This coil drives one tooth of a 24-tooth motor core, and must have 15 turns. The tooth is 5.24 mm wide over its insulation and 25 mm long along the axis. The yoke ends 35.3 mm from the axis, and the tooth's shoe starts at 48 mm and slopes outward. The next tooth stands 15° away with an equal or mirrored coil, and the slot between them opens by only 3 mm.

Rotating ribs pass 6.6 mm above the core. Both wire ends must leave below it. The wire carries 13 A for hours and 36.7 A for 15 s, starting at 100 °C. Twelve go in a motor, 12,000 a year; the other twelve teeth carry the mirror image. Four coils, two of each hand, are wound from one uncut length of wire.

Copper area decides everything here, so I look for the thickest wire that still gives 15 turns. That is 1.3 mm enamelled copper of class 200: 27.6 A/mm² in the burst, which takes it to about 183 °C if no heat leaves.

Nine turns fill the tooth from yoke to shoe at 1.4 mm pitch. Six more nest in a second layer, starting at the shoe, where the slot is widest. The sixth clears the slot's middle by 0.07 mm as drawn, at the bare copper's 1.3 mm. Grade 1 enamel makes the wire about 1.37 mm thick and leaves 0.03 mm; grade 2, at about 1.4 mm, would cross the middle, and so would a seventh turn. That leaves no path for a winding needle, so the coil is wound by hand on its tooth and varnished. Beside a finished coil, three outer turns narrow the gap to 1.2 mm, less than the wire, so the last three turns are threaded through the slot from its ends.

The end turns are plain half rounds. They rise 5.5 mm over the core and stay 1.1 mm below the ribs. Both ends hang straight down, and are drawn for only 2.5 mm below the core, where the end turns reach 5.9 mm. The wire must not be cut there: it runs on to the next of its four coils, or to the splice with a motor lead.

The part in build123d (millimetres):

```python
"""Stator coil. 15 turns of class 200 enamelled wire, wound tight on the tooth and varnished; both ends hang down."""

from build123d import *

SHEET_T = 0.2
SHEETS = 125
STACK_L = SHEET_T * SHEETS
TOOTH_W = 5
SLOT_COAT = 0.12  # epoxy powder, put on the bonded stack as one
WIRE_D, WIRE_PITCH, INNER_TURNS, OUTER_TURNS = 1.3, 1.4, 9, 6
COIL_X, COIL_NEST, COIL_LIFT, COIL_CLIMB, COIL_TAIL = 36, 1.2, 0.3, 0.5, 2.5
COIL_Y = TOOTH_W / 2 + SLOT_COAT + WIRE_D / 2
COIL_LAST = COIL_X + (INNER_TURNS - 1) * WIRE_PITCH


def coil_legs(hand=1):
    """The wire's straight runs beside a tooth that lies along x from z = 0 up: out in the first layer, back in the second.
    The wire starts on the side y = hand."""
    turns = [(COIL_X + k * WIRE_PITCH, 0) for k in range(INNER_TURNS)]
    turns += [(COIL_LAST - (k - 0.5) * WIRE_PITCH, 1) for k in range(OUTER_TURNS)]
    ends = []
    for x, layer in turns:
        y, low, high = hand * (COIL_Y + layer * COIL_NEST), -layer * (COIL_LIFT + COIL_CLIMB), STACK_L + layer * COIL_LIFT
        back = x - layer * WIRE_PITCH  # the first layer steps on below the tooth, the second above it
        ends += [[x, y, low], [x, y, high], [back, -y, high], [back, -y, low]]
    ends[4 * INNER_TURNS - 1][2] = ends[4 * INNER_TURNS][2] = -COIL_CLIMB
    ends[0][2] = ends[-1][2] = -COIL_TAIL
    return [(Vector(start), Vector(end)) for start, end in zip(ends[::2], ends[1::2])]


legs = coil_legs()
with BuildPart() as coil:
    with BuildLine() as wire:
        for (start, end), (following, _) in zip(legs, legs[1:]):
            Line(start, end)
            TangentArc(end, following, tangent=end - start)
        Line(*legs[-1])
    with BuildSketch(Plane(legs[0][0])):
        Circle(WIRE_D / 2)
    sweep(path=wire.wire())

result = coil.part
```
